Hard case, less its lid, for a toy aircraft's slide-in battery. A child changes it by hand; falls must not free it. Datum in the aircraft, mm: x toward the tail, where it comes out; z up from the floor.
- Bay: sides y ±7.25, floor z 9.7, top z 19.15 at four tabs from y ±6.1 outward, front stops x -20.3. Below z 14.3 the body ends at x 25.3, flanks y ±8.45. Above that the flanks run on to x 29.1 and beyond, and the tail spans the way in from x 30.5 to 34.8, underside z 19.2.
- Belly slot: y ±4.8, from x 3.6 to the end. Under it are two lugs, front faces x 22.8, z 7.8 to 8.7, from y ±3.2 outward.
- Contents: pouch cell 43 x 12 x 7; upright board 0.8 x 12.2 x 7.6, front face x -18.4; socket on it, 4.8 wide, 2.8 high, centred y 4.4, z 17.2, facing forward.
- Lid: 0.7 thick, with six barbs 4 long at x -10, 4 and 18, z 17.05 to 17.85, and the stub of its gate on its front edge at y -4.2.
- It must not go in upside down.
- 200,000 yearly.

The catch has to flex at every change, so the tray is moulded in polypropylene and the catch is part of it. Walls are 0.75 mm. At 14.2 mm wide it runs with 0.15 mm a side in the bay, and bevels on its nose lead it in.

Under the floor a tongue 5.4 mm wide runs back from x 12 to a round end at x 27. Two ears reach y ±4.5, overlap the lugs by 1.3 mm and sit 0.2 mm ahead of them. Lifting the ears 0.8 mm clears the lugs. After 1.1 mm the tongue meets the floor, so a thumb can't overbend it. Upside down, the tongue would reach z 22.35 and foul the tail's underside.

Behind the body two grooved cheeks stand out to y ±8.8, just proud of the flanks, for finger and thumb. A front corner is open for the socket, and six windows take the lid's barbs. Two mould slides form windows and cheeks, and meet between floor and tongue.

The model, in FreeCAD:

```python
"""Battery tray."""

import math

import FreeCAD as App
import Part
from FreeCAD import Vector

DRAFT = 0.6
SHUT_OFF = 3
BAY_END_X = 25.3
PLUG_Y = 4.4
PLUG_Z = 17.2
JACK_SIZE = (6.2, 4.8, 2.8)
CASE_WALL, CASE_FRONT_X, CASE_Y, CASE_Z, CASE_TOP_Z = 0.75, -20.3, 7.1, 9.75, 18.95
CASE_HEEL, CASE_END_X, CASE_NOSE_LEAD, CASE_TOP_LEAD = (27.7, 10.8), 30.3, 0.7, 0.4
LID_T, LID_GATE_Y = 0.7, -4.2
BARB_X = (-10, 4, 18)
BARB_L = 4
BARB_Z = (17.05, 17.85)
CELL_X = -16.9
CUSHION_ROOM = 0.7
GUARD_SIZE = (0.8, 12.2, 7.6)
GRIP_Y, GRIP_TOP_Z, GRIP_GAP, GRIP_GROOVE = 8.8, 14, 0.4, 0.4
LATCH_W, LATCH_TIP_X, LATCH_TIP_Z = 5.4, 27, (7.2, 8.2)
LATCH_ROOT_X, LATCH_T, LATCH_TRAVEL, LATCH_PLAY = 12, (2.4, 1.4), 1.1, 0.2  # it frees at 3 N on its tip, and meets the floor at 1.1 % of strain
LATCH_FOOT_L, BRACE_L, BRACE_T = 1.8, 8, 0.9  # two braces spread its root's moment over the floor
EAR_Y, EAR_L, EAR_T, THUMB_RIBS, THUMB_RIB_Z = 4.5, 3.2, 0.75, (18, 21, 24), 6.3
LUG_L = 2.5
LID_Z, CASE_FLOOR_Z = CASE_TOP_Z - LID_T, CASE_Z + CASE_WALL
GUARD_X = CELL_X - CUSHION_ROOM - GUARD_SIZE[0]
CATCH_X, LATCH_TOP_Z = BAY_END_X - LUG_L, CASE_Z - LATCH_TRAVEL


def prism(outline, z0, z1):
    """An outline of (x, y) at z0, drawn to z1."""
    points = [Vector(x, y, z0) for x, y in outline]
    return Part.Face(Part.makePolygon(points + points[:1])).extrude(Vector(0, 0, z1 - z0))


def block(x0, x1, y0, y1, z0, z1, draft=DRAFT):
    """A rectangle at z0, drawn to z1 and narrowing by the draft."""
    inset = abs(z1 - z0) * math.tan(math.radians(draft))
    ends = []
    for z, d in ((z0, 0), (z1, inset)):
        points = [Vector(x0 + d, y0 + d, z), Vector(x1 - d, y0 + d, z), Vector(x1 - d, y1 - d, z), Vector(x0 + d, y1 - d, z)]
        ends.append(Part.makePolygon(points + points[:1]))
    return Part.makeLoft(ends, True, True)


def slab(outline, half):
    """An outline of (x, z), drawn to both sides along y."""
    points = [Vector(x, -half, z) for x, z in outline]
    return Part.Face(Part.makePolygon(points + points[:1])).extrude(Vector(0, 2 * half, 0))


def both_sides(shape):
    return [shape, shape.mirror(Vector(0, 0, 0), Vector(0, 1, 0))]


def case_body(inset):
    """The case from its floor to its top, with draft on its sides and front; with an inset, the room in it."""
    end_wall = inset + 0.05 if inset else 0
    heel_x, end_x = CASE_HEEL[0] - end_wall, CASE_END_X - end_wall
    body = block(CASE_FRONT_X + end_wall, CASE_END_X + 1, inset - CASE_Y, CASE_Y - inset, CASE_TOP_Z, CASE_Z + inset)
    side = slab([(CASE_FRONT_X - 1, CASE_Z), (heel_x, CASE_Z), (heel_x, CASE_HEEL[1]), (end_x, CASE_TOP_Z), (CASE_FRONT_X - 1, CASE_TOP_Z)], 10)
    return body.common(side).removeSplitter()


def jack_notch():
    """The corner of the case where the socket looks out."""
    return block(CASE_FRONT_X - 1, GUARD_X + 0.1, PLUG_Y - JACK_SIZE[1] / 2 - 0.1, CASE_Y + 1, PLUG_Z - JACK_SIZE[2] / 2, CASE_TOP_Z, -SHUT_OFF)


def lid_gate_room():
    """A notch in the front wall's rim, for the stub of the lid's gate."""
    return block(CASE_FRONT_X - 1, CASE_FRONT_X + 1, LID_GATE_Y - 1.2, LID_GATE_Y + 1.2, LID_Z - 0.05, CASE_TOP_Z, -SHUT_OFF)


def barb_windows(reach=GRIP_Y):
    half, (low, high) = BARB_L / 2 + 0.2, BARB_Z
    return [block(x - half, x + half, CASE_Y - CASE_WALL - 0.03, reach, low - 0.05, high + 0.05, 0) for x in BARB_X]


def case_grip():
    """A grooved cheek that stands proud of the body's flank, for finger and thumb."""
    front, heel_x, heel_z = BAY_END_X + GRIP_GAP, *CASE_HEEL
    top_x, middle = heel_x + (CASE_END_X - heel_x) * (GRIP_TOP_Z - heel_z) / (CASE_TOP_Z - heel_z), (front + heel_x) / 2
    side = slab([(front, CASE_Z), (heel_x, CASE_Z), CASE_HEEL, (top_x, GRIP_TOP_Z), (front, GRIP_TOP_Z)], GRIP_Y)
    cheek = prism([(front, CASE_Y - 0.3), (CASE_END_X, CASE_Y - 0.3), (CASE_END_X, GRIP_Y), (middle + GRIP_GROOVE, GRIP_Y), (middle + GRIP_GROOVE, GRIP_Y - GRIP_GROOVE),
                   (middle - GRIP_GROOVE, GRIP_Y), (front, GRIP_Y)], CASE_Z, GRIP_TOP_Z)
    return side.common(cheek)


def latch_tongue():
    """Pressed toward the floor by its ribs, it lifts its ears over the lugs. It also keeps the module from going in upside down."""
    front, hook, (low, high), top = LATCH_ROOT_X - LATCH_FOOT_L, CATCH_X - LATCH_PLAY, (LATCH_TOP_Z - t for t in LATCH_T), CASE_Z + 0.1
    tongue = slab([(front, top), (front + 0.1, low + 0.8), (front + 0.9, low), (LATCH_ROOT_X, low), (hook, high), (LATCH_TIP_X, LATCH_TIP_Z[0]), (LATCH_TIP_X, LATCH_TIP_Z[1]),
                   (hook, LATCH_TOP_Z), (LATCH_ROOT_X + 0.3, LATCH_TOP_Z), (LATCH_ROOT_X, LATCH_TOP_Z + 0.3), (LATCH_ROOT_X, top)], LATCH_W)
    brace = slab([(LATCH_ROOT_X - BRACE_L, top), (LATCH_ROOT_X - BRACE_L, CASE_Z - 0.4), (front + 0.3, low + 0.8), (front + 0.3, top)], BRACE_T / 2)
    brace_y = (LATCH_W - BRACE_T) / 2
    braces = [brace.translated(Vector(0, y, 0)) for y in (-brace_y, brace_y)]
    ribs = [slab([(x - 0.45, high + 0.3), (x - 0.4, THUMB_RIB_Z), (x + 0.3, THUMB_RIB_Z), (x + 1.1, high + 0.3)], LATCH_W) for x in THUMB_RIBS]
    tongue = tongue.multiFuse(braces + ribs).removeSplitter()

    r, tip_x = LATCH_W / 2, LATCH_TIP_X - LATCH_W / 2 - 0.05
    start, end = Vector(tip_x, -r, THUMB_RIB_Z), Vector(tip_x, r, THUMB_RIB_Z)
    back_x = tip_x - LATCH_TIP_X
    sides = Part.makePolygon([end, Vector(back_x, r, THUMB_RIB_Z), Vector(back_x, -r, THUMB_RIB_Z), start])
    tip = Part.Arc(start, Vector(tip_x + r, 0, THUMB_RIB_Z), end).toShape()
    plan = Part.Face(Part.Wire(sides.Edges + [tip]))
    tongue = tongue.common(plan.extrude(Vector(0, 0, CASE_FLOOR_Z - THUMB_RIB_Z)))

    ears = slab([(hook, LATCH_TOP_Z), (hook, LATCH_TOP_Z - EAR_T), (hook - EAR_L + 1.2, LATCH_TOP_Z - EAR_T), (hook - EAR_L, LATCH_TOP_Z - 0.3), (hook - EAR_L, LATCH_TOP_Z)], EAR_Y)
    return tongue.fuse(ears).removeSplitter()


jack_y = PLUG_Y - JACK_SIZE[1] / 2
part = case_body(0)
nose = [e for e in part.Edges if e.CenterOfMass.x < CASE_FRONT_X + 0.2 and e.CenterOfMass.z < CASE_TOP_Z - 0.1]
part = part.makeChamfer(CASE_NOSE_LEAD, nose)
part = part.cut(slab([(CASE_FRONT_X - 1, CASE_TOP_Z - CASE_TOP_LEAD - 1), (CASE_FRONT_X + CASE_TOP_LEAD, CASE_TOP_Z), (CASE_FRONT_X - 1, CASE_TOP_Z)], CASE_Y))
part = part.cut(case_body(CASE_WALL))
# Ribs that the protection board leans on, and the lid lies on
for y in (0.4 - CASE_Y, jack_y - 1.1, CASE_Y - 1.3):
    part = part.fuse(block(CASE_FRONT_X + CASE_NOSE_LEAD + 0.05, GUARD_X - 0.02, y, y + 0.9, CASE_FLOOR_Z - 0.1, LID_Z))
for room in [jack_notch(), lid_gate_room(), *(copy for window in barb_windows() for copy in both_sides(window))]:
    part = part.cut(room)
part = part.multiFuse([*both_sides(case_grip()), latch_tongue()])

result = part.removeSplitter()
Part.show(result)
```
